This lid closes a rover's body and carries its camera tower. One wanted. Datum: wheelbase centre, z 0 at the body's rim, rear +y.

Body: 159 x 266 mm outside, 2.4 mm walls, centred at y 7. Side screws enter at y ±68, z -7, where the inner faces are at x ±78.6. A switch toggle reaches y 149 and needs cover.

Tower, centred at (0, -76): inside 73 x 50 mm, open downward; screws on a grid of 44.5 x 34.5 mm pitch, middle left out. A computer sled screws up against z -15.2 at (±44.5, -57).

Below hang a 76 mm speaker at y 88 (holes 62 mm square), a 30 mm beeper (holes 40 apart), an amplifier (25 apart) and a voltmeter, face 23 x 10.4 mm (31 apart), read from above. A receiver at (0, 8) needs a 12 mm plug hole; its cover's screws are 34 mm apart.

Load: 15 N of kit, on feet at y 42 and 139. Showers: a water-repellent mesh, 76 mm across, is glued to the lid under the speaker's holes, and below the beeper the body is clear of boards down to a drain.

Nearly everything hangs from or stands on this part, so I print it in PLA face down, with all posts and ribs rising from one flat plate.

The plate is 183 x 290 x 2 mm. It overhangs the rear wall by 12 mm and so covers the toggle. A lip 4.8 mm deep centres it in the body with 0.3 mm play, and four lugs take inserts for the side screws.

Two millimetres alone would sag, so ribs 2.4 mm thick and 15.2 mm deep cross underneath. One at y 42 lies under the front feet. With the whole load at its middle, 15 N x 157 / 4 = 589 N mm over 92 mm³ is 6.4 MPa, ignoring the plate's help. The sled's posts end level with the ribs.

Sound leaves through nineteen 4.8 mm holes over the speaker and three slots over the beeper. A collar round the voltmeter's window gives room to bed it in silicone.

The part in CadQuery (millimetres):

```python
"""Lid, placed as on the rover: z 0 is the ground here, and the body's rim is at z 187."""

import cadquery as cq

TYRE_D = 130
AXLE_Z = TYRE_D / 2
HOUSING_HALF = 26
HOUSING_DROP = 3
HOUSING_Z = AXLE_Z - HOUSING_DROP
CHASSIS_TOP = HOUSING_Z + HOUSING_HALF
SMALL_CLEAR = 2.4
SMALL_PILOT = 1.75
LARGE_PILOT = 2.3
INSERT_D = 4
INSERT_L = 6
BODY_Y = 7
BOX_W = 159
BOX_L = 266
BOX_H = 99
BOX_WALL = 2.4
WAIST_W = 162
BOX_TOP = CHASSIS_TOP + BOX_H
LID_W, LID_L, LID_T, LID_R = 183, 290, 2, 11
LID_TOP = BOX_TOP + LID_T
LID_LIP, LID_PLAY, LID_LUG_Y, LID_SCREW_Z = 4.8, 0.3, 68, BOX_TOP - 7
RIB_T, RIB_H, RIB_LEAD, LUG_LEAD, LIP_LEAD = 2.4, 15.2, 4, 2, 1.6
LID_LUG_X = WAIST_W / 2 - BOX_WALL - 0.1
SPEAKER_Y, SPEAKER_HOLE, SPEAKER_RINGS = 88, 4.8, ((15, 6), (33, 12))
SPEAKER_D = 76
SPEAKER_PITCH = 62
SPEAKER_POST = 5.2
SLOTS_AT, SLOT_W, SLOT_L, SLOT_PITCH = (60.5, 87.5), 4.4, 31, 8
BEEPER_AT = (59, SLOTS_AT[1])
BEEPER_PITCH = 40
BEEPER_POST = 10
METER_AT, METER_FACE, METER_PITCH, METER_POST = (-57, 20), (23, 10.4), 31, 5.2
AMPLIFIER_AT = (52, 20)
AMPLIFIER_PITCH = 25
AMPLIFIER_POST = 5.2
DOME_Y = 8
DOME_PITCH = 34
RECEIVER_HOLE = 12  # passes the receiver's four-way JST PH plug
TOWER_Y = -76
TOWER_W = 79
TOWER_D = 56
TOWER_WALL = 3
TOWER_REAR = TOWER_Y + TOWER_D / 2
TOWER_X = TOWER_W / 2 - TOWER_WALL
FLANGE_PITCH = (44.5, 34.5)
FLANGE_HOLES = [(i * FLANGE_PITCH[0], TOWER_Y + j * FLANGE_PITCH[1]) for i in (-1, 0, 1) for j in (-1, 0, 1) if i or j]
SLED_RIB = 10
SLED_HOLES = [(s * FLANGE_PITCH[0], TOWER_REAR - TOWER_WALL - SLED_RIB / 2 - 1) for s in (-1, 1)]
SLED_Z = BOX_TOP - RIB_H


def both(size, middle=0):
    return middle - size / 2, middle + size / 2


SPEAKER_HOLES = [(s * SPEAKER_PITCH / 2, SPEAKER_Y + e * SPEAKER_PITCH / 2) for s in (-1, 1) for e in (-1, 1)]
BEEPER_HOLES = [(BEEPER_AT[0], BEEPER_AT[1] + e * BEEPER_PITCH / 2) for e in (-1, 1)]
METER_HOLES = [(METER_AT[0] + s * METER_PITCH / 2, METER_AT[1]) for s in (-1, 1)]
AMPLIFIER_HOLES = [(x, AMPLIFIER_AT[1]) for x in both(AMPLIFIER_PITCH, AMPLIFIER_AT[0])]
DOME_HOLES = [(s * DOME_PITCH / 2, DOME_Y) for s in (-1, 1)]
LID_LUGS = [(s, e * LID_LUG_Y) for s in (1, -1) for e in (-1, 1)]


def block(xs, ys, zs):
    return cq.Workplane(origin=(xs[0], ys[0], zs[0])).box(xs[1] - xs[0], ys[1] - ys[0], zs[1] - zs[0], centered=False)


def rods(d, zs, places):
    return cq.Workplane(origin=(0, 0, zs[0])).pushPoints(places).circle(d / 2).extrude(zs[1] - zs[0])


def slab(w, length, r, zs, at=(0, 0)):
    return cq.Workplane(origin=(*at, zs[0])).rect(w, length).extrude(zs[1] - zs[0]).edges("|Z").fillet(r)


inner_w, inner_l = (size - 2 * (BOX_WALL + LID_PLAY) for size in (BOX_W, BOX_L))
lip, rib, plate = (BOX_TOP - LID_LIP, BOX_TOP), (BOX_TOP - RIB_H, BOX_TOP), (BOX_TOP, LID_TOP)

# lip with notches to prise at, ribs, lugs and posts on the underside
rim = (
    slab(inner_w, inner_l, 3, lip, (0, BODY_Y))
    .faces("<Z").edges().chamfer(LIP_LEAD)
    .cut(slab(inner_w - 2 * RIB_T, inner_l - 2 * RIB_T, 1, lip, (0, BODY_Y)))
    .cut(block(both(LID_W), both(12, BODY_Y), lip))
    .cut(block(both(12), both(LID_L, BODY_Y), lip))
)
lid = slab(LID_W, LID_L, LID_R, plate, (0, BODY_Y)).union(rim)
for y in (*both(2 * FLANGE_PITCH[1], TOWER_Y), SPEAKER_Y - SPEAKER_D / 2 - 8):
    lid = lid.union(block(both(inner_w), both(RIB_T, y), rib).faces("<Z").edges("|Y").chamfer(RIB_LEAD))
for s in (-1, 1):
    lid = lid.union(block(both(RIB_T, s * FLANGE_PITCH[0]), both(2 * FLANGE_PITCH[1], TOWER_Y), rib))
for s, y in LID_LUGS:
    lug = block(both(10, s * (LID_LUG_X - 5)), both(10, y), (LID_SCREW_Z - 5, BOX_TOP))
    lid = lid.union(lug.faces("<Z").edges("|Y").chamfer(LUG_LEAD))
for s, y in LID_LUGS:
    screw = cq.Workplane("YZ", origin=(s * LID_LUG_X, y, LID_SCREW_Z))
    lid = lid.cut(screw.circle(INSERT_D / 2).extrude(-s * (INSERT_L + 1.5)))
lid = (
    lid.union(rods(8, rib, FLANGE_HOLES + SLED_HOLES))
    .cut(rods(INSERT_D, (SLED_Z, SLED_Z + INSERT_L + 1.5), SLED_HOLES))
    .cut(rods(LARGE_PILOT, (BOX_TOP - 7, LID_TOP), FLANGE_HOLES))
    .union(slab(METER_FACE[0] + 4.2, METER_FACE[1] + 4.2, 1, (BOX_TOP - METER_POST, BOX_TOP), METER_AT))
)
for holes, post in ((SPEAKER_HOLES, SPEAKER_POST), (BEEPER_HOLES, BEEPER_POST), (METER_HOLES, METER_POST), (AMPLIFIER_HOLES, AMPLIFIER_POST)):
    lid = lid.union(rods(6, (BOX_TOP - post, BOX_TOP), holes))
    lid = lid.cut(rods(SMALL_PILOT, (BOX_TOP - post, BOX_TOP - post + 5.6), holes))

lid = lid.cut(rods(SPEAKER_HOLE, plate, [(0, SPEAKER_Y)]))
for radius, count in SPEAKER_RINGS:
    ring = cq.Workplane(origin=(0, SPEAKER_Y, BOX_TOP)).polarArray(radius, 90, 360, count)
    lid = lid.cut(ring.circle(SPEAKER_HOLE / 2).extrude(LID_T))
slots = cq.Workplane(origin=(*SLOTS_AT, BOX_TOP)).rarray(SLOT_PITCH, 1, 3, 1).slot2D(SLOT_L, SLOT_W, 90).extrude(LID_T)
lid = (
    lid.cut(slots)
    # under the tower and under the dome
    .cut(slab(2 * TOWER_X + 1, TOWER_D - 2 * TOWER_WALL + 1, 0.5, plate, (0, TOWER_Y)))
    .cut(rods(RECEIVER_HOLE, plate, [(0, DOME_Y)]))
    .cut(rods(SMALL_CLEAR, plate, DOME_HOLES))
    # the voltmeter's window, in whose collar it is bedded in silicone
    .cut(block(*[both(size + 0.6, at) for size, at in zip(METER_FACE, METER_AT)], (BOX_TOP - METER_POST, LID_TOP)))
)

result = lid
```
